Design the moving carriage of a covered ball-screw slide. It joins nut, guide and load.

Datum: y from the screw's axis towards the guide, z up from the bed.

- Ball nut on the screw at z = 21: body 23 mm wide, 24 mm long, M4 screws at y = ±8, z = 21 ± 14. The screw, not your piece, sets the nut's place. Thrust up to 805 N.
- Guide block: top at z = 28, 34 mm wide, centred on y = 34, M4 threads on a 26 mm square.
- A fixed cover lies over the slide from y = -7 to 51, z = 42 to 43.5, with low screw heads at its ends.
- The load's flat underside is at z = 47 and must return to its place after service.
- Bed walls: one up to y = -17, 40 mm high; one beyond y = 53, 26 mm high.
- A home sensor looks for a steel M4 screw at y = 47, z = 34.

Ten a year, dry workshop.

The cover is fixed and the load sits above it, so the carriage must reach round the cover on both sides. Its section is a bridge with its top at z = 40, 2 mm under the cover, and two 8 mm wings up to z = 47 that pass the cover's edges with 1 mm to spare.

Below the bridge, one leg goes down beside the guide block and holds the nut. It starts at y = -16, 1 mm from the bed's wall. The bridge over the guide block is 12 mm thick and takes four sunk M4 screws.

The nut's bore is 23.4 mm, so the nut can settle to the screw before it is tightened. At 805 N each of its four screws pulls about 200 N.

Each wing has two M4 threads and a reamed hole for a 4 mm pin; the pins bring the load back to its place. An M4 thread in the end face holds the sensor's screw.

The piece is 62 mm long, milled from 6061 aluminium. Most of the section is cut along its length, with the bore and its threads made from one end.

CAD program (FreeCAD, mm):

```python
"""Carriage."""

import FreeCAD as App
import Part
from FreeCAD import Vector

RIGHT = Vector(1, 0, 0)
LEFT = Vector(-1, 0, 0)
DOWN = Vector(0, 0, -1)
SIDES = (-1, 1)
PITCH = {3: 0.5, 4: 0.7, 5: 0.8, 6: 1, 8: 1.25, 10: 1.5}
TAP_DRILL = {3: 2.5, 4: 3.3, 5: 4.2, 6: 5, 8: 6.8, 10: 8.5}
CLEAR = {3: 3.4, 4: 4.5, 5: 5.5, 6: 6.6, 8: 9}
COUNTERBORE = {3: 6.5, 4: 8, 5: 9.5, 6: 11, 8: 15}
LEAD_IN = 0.5
WING_PIN_TIGHT = 3.98
REAM_STOCK, REAM_RUN_OUT = 0.2, 2
SCREW_D = 10
SCREW_H = 21
NUT_D = 23
NUT_L = 24
NUT_BORE = NUT_D + 0.4  # the nut takes its place from the screw
NUT_FIX = [(a * 8, b * 14) for a in SIDES for b in SIDES]
RAIL_Y = 34
BLOCK_W = 34
BLOCK_H = 28
BLOCK_FIX = [(a * 13, b * 13) for a in SIDES for b in SIDES]
HOUSING_H = 42
FLAG_AT = (47, 34)
CARRIAGE_L, WING_H = 62, 47
WING_FIX, WING_PINS = [(-15, -12), (15, -12), (-22, 56), (22, 56)], [(0, -12), (0, 56)]


def level(points, z, shift=(0, 0)):
    return [(x + shift[0], y + shift[1], z) for x, y in points]


def drill(part, points, way, d, depth):
    for at in points:
        part = part.cut(Part.makeCylinder(d / 2, depth, Vector(*at), way))
    return part


def tap(part, points, way, thread, depth):
    """Blind tapped holes, drilled three pitches deeper."""
    part = drill(part, points, way, thread, depth)
    return drill(part, points, way, TAP_DRILL[thread], depth + 3 * PITCH[thread])


def ream(part, points, way, d):
    """Blind holes for half the length of a dowel."""
    depth = round(d) + 1
    part = drill(part, points, way, d, depth)
    return drill(part, points, way, round(d) - REAM_STOCK, depth + REAM_RUN_OUT)


def counterbore(part, points, way, thread, depth, sink):
    part = drill(part, points, way, CLEAR[thread], depth)
    return drill(part, points, way, COUNTERBORE[thread], sink)


def bore(part, at, way, d, depth):
    """A round bore with its lead-in; here it clears the nut and needs no close fit."""
    part = drill(part, [at], way, d, depth)
    return part.cut(Part.makeCone(d / 2 + LEAD_IN, d / 2, LEAD_IN, Vector(*at), way))


half, bridge, shoulder = CARRIAGE_L / 2, HOUSING_H - 2, RAIL_Y - BLOCK_W / 2
section = [(-16, 2), (shoulder, 2), (shoulder, BLOCK_H), (60, BLOCK_H), (60, WING_H), (52, WING_H), (52, bridge), (-8, bridge), (-8, WING_H), (-16, WING_H)]
profile = Part.makePolygon([Vector(-half, y, z) for y, z in section + section[:1]])
carriage = Part.Face(profile).extrude(Vector(CARRIAGE_L, 0, 0))
carriage = bore(carriage, (half, 0, SCREW_H), LEFT, NUT_BORE, NUT_L + 1)
carriage = drill(carriage, [(half, 0, SCREW_H)], LEFT, SCREW_D + 2, CARRIAGE_L)
carriage = tap(carriage, [(half, y, SCREW_H + z) for y, z in NUT_FIX], LEFT, 4, 8)
carriage = counterbore(carriage, level(BLOCK_FIX, bridge, (0, RAIL_Y)), DOWN, 4, bridge - BLOCK_H, 4.3)
carriage = tap(carriage, level(WING_FIX, WING_H), DOWN, 4, 10)
carriage = ream(carriage, level(WING_PINS, WING_H), DOWN, WING_PIN_TIGHT)
carriage = tap(carriage, [(-half, *FLAG_AT)], RIGHT, 4, 9.5)

result = carriage.removeSplitter()
Part.show(result)
```
